Design the left lower side panel of a robotic mower, with the fender over its drive wheel. Sizes in mm; x to the left, y rearward from the axle, z from the ground.

- Wheel: axle at z 103, radius 103, x 147 to 192; its cover reaches x 200.
- The shell's lower edge lies above the panel, through (x, y, z) of about 85, 175, 202; 118, 36, 216; 150, −101, 202; 168, −197, 156; 172, −264, 80; 172, −290, 71.
- A front piece ends at y −308.5, with its lower edge at z 42.
- A tail cover meets the panel's rear edge; its own side edge runs through (x, y, z) of 112, 128.5, 108; 102, 131.5, 150; 87, 137, 204.
- Upward-facing seats for 3.9 screws: (138, −178, 158), (122, −78, 199), (77, 112, 200.5). One downward-facing seat: (152, −296, 67.5).
- Nothing beyond x 225.
- Sun, wet grass, knocks from edging at 0.5 m/s.
- It comes off sideways for cleaning; 20,000 a year.

One moulding in ASA, 3.2 mm thick, serves as side panel and fender: it stands the sun unpainted and takes light knocks.

The fender fans round the axle and flares out to a lip at x 198. The lip turns 9 mm toward the wheel, which stiffens the free edge. It clears the lugs by 12 mm; the tightest place, over the wheel's inner edge, has about 6 mm.

A flared arch would normally need a slide in the mould. Here the whole panel draws outward and upward at 30°, and the ramps of the tabs lean almost the same way, so they release with it.

Four tabs, 3 mm thick, reach the seats. Their slots are open toward the mower's middle, so the panel slides in from the side round its screws. Three of these lie under the shell, which has to come off first. The upper edge lies 0.7 mm under the shell's. It rises outward at 30°, and over the wheel the shell's side bulges by about 1 mm. An edge set out from a straight side would leave only about 0.1 mm there, and with the usual spread of mouldings the two would touch; so it follows the bulge, which lowers it by up to 0.6 mm. The lower edge is level at z 42 and rises ahead of the wheel.

The model, in CadQuery:

```python
"""Left skirt."""

import cadquery as cq
from math import comb, cos, radians, sin

SKIN, SEAM = 3.2, 0.5
AXLE_Z = 103
FLANK = [(0, -407.8, 97, 0, -406.8, 158, 0), (38, -407.3, 97, 36, -406, 158, 0), (66, -405.8, 97, 61, -404, 158, 0), (82, -403.5, 97, 74, -401.5, 158, 0), (94, -398, 97, 84, -396.5, 160, 0),
         (108, -388.5, 97, 99, -385, 163, 0), (140, -361.5, 97, 127, -354, 173, 0.5), (158, -342, 97, 145, -330, 180, 1), (165, -329.5, 97, 152.5, -318.5, 183, 1), (169.5, -315, 97, 156, -306, 187, 1.5),
         (172, -292, 97, 156.5, -285, 194, 2), (172.5, -268, 102, 155.5, -262, 202, 2.5), (171.5, -243, 128, 153.5, -238, 209, 2), (169, -207, 157, 150.5, -205, 218, 1.2), (165, -165, 174, 145.5, -165, 228, 1),
         (160, -120, 183, 139.5, -120, 235, 1), (151, -60, 188, 130, -60, 238, 1), (139, 0, 188, 119, 0, 234, 1), (124, 60, 185, 107.5, 60, 227, 1), (106, 120, 180, 95.5, 120, 215, 0.5), (92, 175, 175, 85, 175, 204, 0)]
BAND_Z = 71
SWEEP = [(175, 202.5), (141, 207), (89, 213), (36, 216.5), (-17, 216), (-59, 211.5), (-101, 202), (-133, 191), (-165, 176), (-197, 156), (-223, 133), (-240, 113), (-254, 93), (-264, 80), (-275, 73), (-290, BAND_Z)]
LIP_X, LIP_W = 198, 9
FENDER = [(1.5, 126, 128, 128, 114, 130, 12), (14, 125.8, 123, 127.5, 108, 137, 18), (28, 125.4, 117, 125, 97, 157, 27), (41, 125.2, 115, 121, 88, 177, 32), (55, 125.2, 119, 114.5, 99, 153, 27),
          (72, 125.4, 129, 109.5, 111, 126, 16), (92, 125.5, 139, 108, 121, 116, 12), (112, 125.2, 147, 111, 132, 128, 16), (132, 124.8, 156, 119, 145, 156, 28), (150, 124.4, 164, 125, 155, 197, 38),
          (166, 124, 168.5, 128, 163, 262, 42), (180, 124, 170, 129, 165, 322, 42), (196, 125, 171, 130.5, 165, 326, 42), (214, 128, 171, 133, 164.5, 326, 42)]
SKIRT_Z, SKIRT_FRONT, SKIRT_TILT = 42, -308, 30
SKIRT_FOOT = [(-172, SKIRT_Z), (-148, 49), (-118, 74)]
SKIRT_POSTS = [(138, -178, 158), (122, -78, 199), (77, 112, 200.5)]
SKIRT_TOE = (152, -296, BAND_Z - SEAM)
TAB = 3


def polar(r, angle):
    return r * cos(radians(angle)), r * sin(radians(angle))


def along(table, t):
    """The columns of a table at t, on smooth curves through its rows."""
    k = max([0] + [i for i in range(len(table) - 1) if table[i][0] <= t])
    rate = lambda i: [(b - a) / (table[i + 1][0] - table[i][0]) for a, b in zip(table[i], table[i + 1])]
    slope = lambda i: [2 * p * q / (p + q) if p * q > 0 else 0 for p, q in zip(rate(max(i - 1, 0)), rate(min(i, len(table) - 2)))]
    h = table[k + 1][0] - table[k][0]
    u = (t - table[k][0]) / h
    return [(1 + 2 * u) * (1 - u) ** 2 * a + u * (1 - u) ** 2 * h * p + u * u * (3 - 2 * u) * b + u * u * (u - 1) * h * q for a, b, p, q in zip(table[k], table[k + 1], slope(k), slope(k + 1))][1:]


def spline(points):
    return cq.Edge.makeSpline(points, parameters=list(range(len(points))))


def lines(*points):
    return [cq.Edge.makeLine(a, b) for a, b in zip(points, points[1:])]


def slotted_tab(x, y, z, reach, height=TAB):
    """A flat tab from z up, with an open slot round the screw at x, y; it runs reach along x."""
    plate = (
        cq.Workplane("XY", origin=(x, y, z))
        .polyline([(-6, -7), (reach, -9), (reach, 9), (-6, 7)]).close()
        .extrude(height)
        .edges("|Z").edges("<X").fillet(2)
    )
    slot = (
        cq.Workplane("XY", origin=(x, y, z - 1))
        .polyline([(-8, -2.4), (2.2, -2.2), (2.2, 2.2), (-8, 2.4)]).close()
        .extrude(height + 2)
        .edges("|Z").edges(">X").fillet(2)
    )
    return plate.cut(slot)


def fender_curve(lip, corner_x, corner_r, end_x, end_r, blend):
    """Points (x, radius) of the skirt's face from the lip over the fender and the blend to the side, and their directions."""
    start, corner, end = cq.Vector(LIP_X - 1.2, lip), cq.Vector(corner_x, corner_r), cq.Vector(end_x, end_r)
    side = end - corner
    share = min(blend / side.Length, 0.6)
    poles = [start, start + (corner - start) * 0.55, corner, corner + side * (share * 0.5), corner + side * share, end]
    bezier = lambda ps, t: sum((p * (comb(len(ps) - 1, i) * t ** i * (1 - t) ** (len(ps) - 1 - i)) for i, p in enumerate(ps)), cq.Vector())
    ts = [k / 14 for k in range(15)]
    return [bezier(poles, t) for t in ts], [bezier([b - a for a, b in zip(poles, poles[1:])], t).normalized() for t in ts]


def fender_section(place, outer, ways):
    lip = outer[0].y
    inner = [p + cq.Vector(-w.y, w.x) * SKIN for p, w in zip(outer, ways)]
    inner[0] = inner[0] + ways[0] * ((LIP_X - SKIN - inner[0].x) / ways[0].x)
    rim = [inner[0], cq.Vector(LIP_X - SKIN, lip - LIP_W), cq.Vector(LIP_X, lip - LIP_W), cq.Vector(LIP_X, lip - 1.2), outer[0]]
    return cq.Wire.assembleEdges([
        spline([place(p) for p in outer]),
        cq.Edge.makeLine(place(outer[-1]), place(inner[-1])),
        spline([place(p) for p in inner[::-1]]),
        *lines(*map(place, rim)),
    ])


def fender():
    """Sections fan round the axle; past 180 degrees they lie level and step down the fender's front leg."""
    sections = []
    for k in range(37):
        angle = FENDER[0][0] + (FENDER[-1][0] - FENDER[0][0]) * k / 36
        origin = cq.Vector(0, 0, AXLE_Z - radians(max(angle - 180, 0)) * FENDER[-1][1])
        way = cq.Vector(0, *polar(1, min(angle, 180)))
        sections.append(fender_section(lambda p: cq.Vector(p.x, 0, 0) + origin + way * p.y, *fender_curve(*along(FENDER, angle))))
    return cq.Solid.makeLoft(sections)


def skirt_pull(tilt=SKIRT_TILT):
    return cq.Vector(cos(radians(tilt)), 0, sin(radians(tilt)))


def skirt_seam(y):
    """The skirt's upper edge, under the shell's."""
    z = along(SWEEP[::-1], max(y, SWEEP[-1][0]))[0]
    ribs = [(row[1], row[0], row[2], row[3], row[5], row[6]) for row in FLANK[10:]]
    crease_x, crease_z, top_x, top_z, belly = along(ribs, max(y, ribs[0][0]))
    u = max(z - crease_z, 0) / (top_z - crease_z)
    # The edge rises outward from here, so it starts from the shell's bellied face to keep its gap
    return cq.Vector(min(crease_x + (top_x - crease_x) * u + 4 * belly * u * (1 - u), 166), y, z - SEAM - 0.2)


def skirt_outline():
    """The skirt's edge as seen along the pull of its mould."""
    pull = skirt_pull()
    flat = lambda p: p - pull * (p.dot(pull) + 100)
    top = cq.Edge.makeSpline([flat(skirt_seam(y)) for y, _ in SWEEP], tangents=[cq.Vector(0, -1, 0), cq.Vector(0, -1, 0)])
    rest = [skirt_seam(SKIRT_FRONT), cq.Vector(165, SKIRT_FRONT, -50), cq.Vector(165, SWEEP[0][0], -50)]
    edge = cq.Wire.assembleEdges([top, *lines(top.endPoint(), *map(flat, rest), top.startPoint())])
    return cq.Solid.extrudeLinear(cq.Face.makeFromWires(edge), pull * 500)


def skirt_skin(body):
    y1, z1 = SKIRT_FOOT[-1]
    under = (
        cq.Workplane("YZ", origin=(50, 0, 0))
        .spline(SKIRT_FOOT, tangents=[(1, 0), (0.6, 0.8)])
        .lineTo(-90, z1)
        .lineTo(-90, 0)
        .lineTo(-400, 0)
        .lineTo(-400, SKIRT_Z)
        .close()
        .extrude(200)
    )
    return body.intersect(skirt_outline()).cut(under.val())


def skirt_tabs():
    x, y, z = SKIRT_TOE
    return [*SKIRT_POSTS, (x, y, z - TAB - 3)]


def skirt_tab(body, x, y, z):
    """A ramp runs inward from the skirt's upper edge, a little flatter than the pull of the mould, and ends in a level, slotted pad."""
    edge, way = skirt_seam(y), skirt_pull(SKIRT_TILT - 2)
    ramp = cq.Workplane(cq.Plane(edge, way, way.cross(skirt_seam(y + 4) - skirt_seam(y - 4)))).workplane(offset=0.08)
    below = ramp.rect(400, 400).extrude(-200)
    above = ramp.workplane(offset=-TAB).rect(400, 400).extrude(200)
    pad, column = (slotted_tab(x, y, z, edge.x + 14 - x, height=height) for height in (TAB, 40))
    tab = pad.union(column.intersect(below)).intersect(above)
    return tab.cut(body.moved(cq.Location(skirt_pull() * (SKIN / 2)))).solids("<X").val()


def make_left_skirt():
    body = fender()
    tabs = [skirt_tab(body, *spot) for spot in skirt_tabs()]
    return cq.Workplane(obj=skirt_skin(body).fuse(*tabs).clean())


result = make_left_skirt()
```
